- A rover's arm turns on an upright 25 mm spindle, in two flanged ball bearings (25 x 37 x 7). The flanges, 1.5 mm thick, rest on the ends of a 37 mm long housing.
- A lock nut pulls both inner rings toward each other, against a shoulder. This part stands between them, so that the nut can be tight while the balls run free.
- Inner rings: 28.8 mm across at their faces. The seals start outside that and stand still.
- Clamp force: allow 5 kN.
- Housing and bearings vary by some hundredths of a millimetre. The bearings may have a trace of play, but no preload from the nut.
- Yearly need: one.

Length is what matters here. Each bearing reaches 7 - 1.5 = 5.5 mm into the housing, so the gap between the outer rings is 37 - 11 = 26 mm. If the spacer were shorter than the real gap, the nut would press the balls. If it were much longer, the arm would rock. So I measure the gap on the finished housing with its own bearings, and face the spacer to that size, +0.04 / +0.02 mm. It then stays with that set. The lower limit is not zero because the nut squeezes the spacer: on its 153 mm² section, 5 kN shortens it by 5000 x 26 / (153 x 69,000) = 0.012 mm.

The outside is 28.8 mm, the full width of the inner ring and no more, because the seals don't turn. The bore of 25.2 mm slides over the spindle. That leaves a 1.8 mm wall. I break the edges by only 0.2 mm to keep face area: about 119 mm², so 5 kN gives 42 MPa.

6061 takes that easily, and is quick to face to size on a plain lathe. It is turned from tube and left bare.

The part in build123d (millimetres):

```python
"""Spindle spacer."""

from build123d import *

B6805 = (25, 37, 7)
SLEW_FLANGE = 1.5
SLEW_L = 37


def chamfered(section, size=0.4):
    """(diameter, z) corners, anticlockwise, as (radius, z) points with the outer corners broken; a third number is that corner's own chamfer."""
    corners, points = [Vector(c[0] / 2, c[1]) for c in section], []
    for k, here in enumerate(corners):
        come, go = here - corners[k - 1], corners[(k + 1) % len(corners)] - here
        leg = section[k][2] if len(section[k]) > 2 else size
        if leg and here.X and come.normalized().cross(go.normalized()).Z > 0.9:
            points += [here - come.normalized() * leg, here + go.normalized() * leg]
        else:
            points.append(here)
    return [(p.X, p.Y) for p in points]


def half_section(section, size=0.4):
    with BuildSketch(Plane.XZ) as outline:
        Polygon(*chamfered(section, size), align=None)
    return outline.sketch


def turn(section, size=0.4):
    revolve(half_section(section, size), Axis.Z)


def sleeve(bore, outside, length):
    return [(bore, 0), (outside, 0), (outside, length), (bore, length)]


SPINDLE_SPACER_SECTION = sleeve(B6805[0] + 0.2, 28.8, SLEW_L + 2 * (SLEW_FLANGE - B6805[2]))

with BuildPart() as spacer:
    turn(SPINDLE_SPACER_SECTION, 0.2)

result = spacer.part
```
